A plug-in relay feeds its 24 V coil through two of these terminals. Each joins a socket contact below to the coil's wiring above. Heights count from the plug end's tip, sideways sizes from the plug's centreline.

- Socket: plug 0.5 thick, 2.0 to 2.6 wide, 5.6 to 6.4 long.
- Plastic base from 6.4 to 10.8, with a slot 0.5 wide that reaches 1.71 to the outer side and 1.11 to the inner. The terminal goes in from above.
- Nothing may stand below 6.0 except the plug.
- The coil's tag, 0.5 thick, crosses the top edge at 13.3, 0.6 to the outer side, and is soldered there. A thin lamp lead is soldered beside it.
- 5 N on the plug, upward when plugging in and downward when pulling out; 35 mA.
- 2,000,000 a year.

The terminal must hold in the base against 5 N both ways and offer an edge to solder to. At two million a year I stamp it flat from 0.5 mm brass C260, which is the plug's thickness, and tin it.

The plug is 2.2 wide with chamfered corners to find the socket. Above it the shank widens to 2.90, a press fit of 0.08 in the 2.82 slot.

Shoulders of 0.25 on each side stop on the base's top and take the pull: 5 N on 0.25 mm² is 20 MPa. Against the push, a lug 1.0 wide is half sheared out of the strip between 6.0 and 6.4, after pressing in. It bears under the base on the same area and stays above the seat.

The head is 3.4 wide and ends at 13.3. That width gives tag and lamp lead each their own place. There are two 1.0 holes, at 1.8 and 12.1.

The part in OpenSCAD (millimetres):

```openscad
/* Coil terminal. */

$fn = 96;

PIN_W = 2.2;
PIN_T = 0.5;
EYE_D = 1.0;
EYE_Z = 1.8;
INNER_REACH = 1.4;
OUTER_REACH = 2.0;
SHOULDER = 0.25;
STAKE_H = 0.4;
COIL_TOP = 13.3;
BASE_Z = 6.4;
DECK = 10.8;
CORNER_R = 0.4;
eps = 0.01;

// Extrudes a profile drawn in y and z from x0 to x1.
module across(x0, x1) {
    translate([x0, 0, 0])
        rotate([90, 0, 90])
            linear_extrude(height = x1 - x0)
                children();
}

// One side of the terminal, from the blade's tip up to the rounded top corner.
function edge(r, top) = concat(
    [
        [PIN_W / 2 - 0.4, 0],
        [PIN_W / 2, 0.4],
        [PIN_W / 2, BASE_Z],
        [r - SHOULDER, BASE_Z + 0.6],
        [r - SHOULDER, DECK],
        [r, DECK]
    ],
    [for (i = [0 : $fn / 4])
        let (a = i * 360 / $fn)
        [r - CORNER_R + CORNER_R * cos(a), top - CORNER_R + CORNER_R * sin(a)]]
);

// Plug blade, shank that is pressed into the base, and head whose shoulders stop on the deck.
module terminal_outline(reach, top) {
    inner = edge(INNER_REACH, top);
    polygon(concat(
        edge(reach, top),
        [for (i = [len(inner) - 1 : -1 : 0]) [-inner[i][0], inner[i][1]]]
    ));
}

// The blade's eye, and a hole for the wire.
module terminal_holes(top) {
    for (z = [EYE_Z, top - 1.2])
        translate([0, z])
            circle(d = EYE_D);
}

module stake() {
    translate([-0.5, BASE_Z - STAKE_H])
        square([1, STAKE_H]);
}

difference() {
    union() {
        across(-PIN_T / 2, PIN_T / 2)
            difference() {
                terminal_outline(OUTER_REACH, COIL_TOP);
                terminal_holes(COIL_TOP);
            }
        // a lug, half sheared under the base, takes the force of plugging in
        across(PIN_T / 2 - eps, PIN_T)
            stake();
    }
    across(-PIN_T / 2 - eps, 0)
        stake();
}
```
